A pine roof board on a nest box, 108 mm wide, 120 mm front to back and 12 mm thick, needs a weatherproof cover. It slopes 12 degrees to the front and its grain runs from side to side. Relative to the board: a door swings past below the front edge, 14.4 mm under the board's top face. At the rear the cover enters a pocket in a batten, 37 mm wide and centred on the board's width, which leaves 1.6 mm behind the board, 1 mm above its top and 14 mm below its top. Rain must not reach the board's edges or come through the top. A cat may sit on it, with the board taking the weight. We make 20,000 a year, and they stay outdoors for years.

The rear pocket leaves 1.6 mm, so the cover has to be thin sheet. I use 0.5 mm galvanised steel DX51D, and at 20,000 a year a progressive die can pierce, notch and fold it.

The outside is 110 x 122 mm, which gives the board 0.5 mm of room all round and uses 1 mm behind it. Skirts on four sides reach 13 mm below the board's top: 1 mm past its underside, so they drip free, and 1.4 mm above the door's path.

Four 1.5 mm nail holes lie in the front and rear skirts, 76 mm apart. There the nails enter side grain, and the top stays unpierced. Inside bend radii equal the sheet's thickness. The corners have 1.2 mm notches, so that the folds don't tear, and the front and rear skirts cover the ends of the side skirts. Left open, these corners would let rain reach the board's edges: each notch bares 0.2 mm of the board's corner, and a 0.7 mm slit runs from it down to the skirts' lower edge. So once the cover is nailed on, all four corners are filled with outdoor sealant, notch and slit over the full 13.5 mm, and wiped flush, so that none hangs into the door's path. The sealant is a neutral-curing one, because the acid from the vinegar-smelling kind attacks zinc.

CAD program (CadQuery, mm):

```python
"""Roof cover. Skirts are folded down on all four sides; the underside of the top lies at z = 0."""

import cadquery as cq

COVER_WIDTH, COVER_LENGTH, SKIRT = 110, 122, 13.5
SHEET, COVER_BEND = 0.5, 0.5  # thickness and inside bend radius
CORNER_NOTCH = 1.2
NAIL_PITCH, NAIL_DROP, NAIL_HOLE = 76, 7.5, 1.5

cover = (
    cq.Workplane("XY", origin=(0, 0, SHEET - SKIRT))
    .box(COVER_WIDTH, COVER_LENGTH, SKIRT, centered=(True, True, False))
    .faces(">Z").edges().fillet(COVER_BEND + SHEET)
    .faces("<Z").shell(-SHEET)
)

# The bends are relieved at the corners, and the front and rear skirts cover the ends of the side skirts.
# Neutral-curing sealant fills the notches and gaps once the cover is nailed on.
notches = (
    cq.Workplane("XY", origin=(0, 0, SHEET))
    .rect(COVER_WIDTH, COVER_LENGTH, forConstruction=True).vertices()
    .box(2 * CORNER_NOTCH, 2 * CORNER_NOTCH, 2 * CORNER_NOTCH)
)
skirt_gaps = (
    cq.Workplane("XY", origin=(0, 0, SHEET))
    .rect(COVER_WIDTH, COVER_LENGTH - CORNER_NOTCH - SHEET, forConstruction=True).vertices()
    .box(2 * CORNER_NOTCH, CORNER_NOTCH - SHEET, 2 * SKIRT)
)
cover = cover.cut(notches).cut(skirt_gaps)

nail_holes = (
    cq.Workplane("XZ")
    .pushPoints([(side * NAIL_PITCH / 2, SHEET - NAIL_DROP) for side in (-1, 1)])
    .circle(NAIL_HOLE / 2)
    .extrude(COVER_LENGTH, both=True)
)

result = cover.cut(nail_holes)
```
